A bar with cameras and lamps tilts across the nose of an underwater vehicle. One end is driven. The other turns on a 16 mm pin held by this part, which hangs forward from the hull.

Datum: the pin's axis, at the hull's flat mounting face.

- The mounting face has two M6 threads, 108 mm aft of the pin. One is 2 mm below the axis and the other 22 mm above it.
- The tilting bar's end stands 36 mm inboard of that face.
- The pin turns in a flanged polymer bush, 18 mm outside, pressed in from inboard. Its flange is 1 mm thick.
- Motion: 90° each way at 3.6 rpm, wetted by the sea.
- Load: 75 N on the pin in a snatched lift.
- The hull is anodised aluminium and must not be joined electrically to the stainless pin.
- 25 a year.

Load is small; position and insulation matter more. Acetal plate mills easily, holds a pressed bush and keeps the stainless pin apart from the aluminium hull.

The arm is 34 mm thick. With the bush's 1 mm flange, that leaves 1 mm to the turning bar. It has a 48 mm square boss round the pin and a lug of the same height round the screws. The lug sits 10 mm higher, because the screws are centred above the pin. Corners have a 12 mm radius.

At the screws the moment is 75 × 0.108 = 8 N m. The 34 × 48 mm section, less both screw holes, sees 0.8 MPa, so the arm hardly bends and the bush stays in line.

An 18 mm bore goes right through, which lets the sea in behind the pin. Two 6.2 mm holes take the screws.

CAD program (build123d, mm):

```python
"""Idle arm. x runs aft, y up and z inboard. The origin lies on the pin's axis, 12 mm inboard of the hull's mounting face."""

from dataclasses import dataclass
from build123d import *

SIDES = (1, -1)  # upper screw, lower screw
ABOVE, BELOW = (Align.CENTER, Align.CENTER, Align.MIN), (Align.CENTER, Align.CENTER, Align.MAX)


@dataclass
class Holes:
    """Like holes. Each place lies at a mouth and faces out of it; with a pitch they are tapped to depth; sink is a countersink's diameter."""
    places: list
    d: float
    depth: float
    pitch: float = 0
    blind: bool = False
    sink: float = 0

    @property
    def drill(self):
        return round(self.d - self.pitch + 0.01, 1)

    @property
    def drilled(self):
        return self.depth + 3 * self.pitch * self.blind


WIDTH = 840
RAIL_D = 32
LOOP_X = (WIDTH - RAIL_D) / 2
UPRIGHT_T = 2
FRONT_Y = -412
HANGER_T = 22
MOUNT_L = 25
HULL_X = 290
HULL_Z = 400
RING_FLAT, ARM_BOLT_PITCH = LOOP_X - UPRIGHT_T / 2 - HANGER_T - MOUNT_L - HULL_X, 24
TILT_Y = -520
TILT_Z = 390
CASE_W = 44
CASE_REAR = 60
ARM_L = 126
ARM_H = 48
CASE_X = 212
ARM_SEAT = HULL_X - RING_FLAT - CASE_X  # the face that lies on the hull is this far outboard of the origin
ARM_W = CASE_W / 2 + ARM_SEAT
PIVOT_D = 16
BUSH_WALL = 1
ARM_HOLES = Holes([Pos(FRONT_Y - TILT_Y, HULL_Z - TILT_Z + s * ARM_BOLT_PITCH / 2, CASE_W / 2) for s in SIDES], 6.2, CASE_W)
IDLE_HOLES = Holes(ARM_HOLES.places, ARM_HOLES.d, ARM_W)


def drill(*sets):
    """Cuts sets of Holes into the part being built."""
    for holes in sets:
        with Locations(*holes.places):
            Cylinder(holes.d / 2, holes.depth, align=BELOW, mode=Mode.SUBTRACT)
            if holes.sink:
                Cone(1, holes.sink - 1, holes.sink - 2, rotation=(0, 0, 45), mode=Mode.SUBTRACT)
            if holes.blind:
                Cylinder(holes.drill / 2, holes.drilled, align=BELOW, mode=Mode.SUBTRACT)
                with Locations((0, 0, -holes.drilled)):
                    Cone(0, holes.drill / 2, 0.3 * holes.drill, align=BELOW, mode=Mode.SUBTRACT)


def bore(d, start, end, place=Location()):
    """Cuts a plain bore along the z axis of place."""
    with Locations(place * Pos(0, 0, start)):
        Cylinder(d / 2, end - start, align=ABOVE, mode=Mode.SUBTRACT)


lug_low = HULL_Z - TILT_Z - ARM_H / 2
with BuildPart() as arm:
    with BuildSketch(Plane.XY.offset(-ARM_SEAT)) as outline:
        Polygon((-ARM_H / 2, -ARM_H / 2), (ARM_H / 2, -ARM_H / 2), (CASE_REAR, lug_low), (ARM_L, lug_low), (ARM_L, lug_low + ARM_H), (CASE_REAR, lug_low + ARM_H), (ARM_H / 2, ARM_H / 2), (-ARM_H / 2, ARM_H / 2), align=None)
        fillet(outline.vertices(), 12)
    extrude(amount=ARM_W)
    bore(PIVOT_D + 2 * BUSH_WALL, -CASE_W / 2, CASE_W / 2)
    drill(IDLE_HOLES)

result = arm.part
```
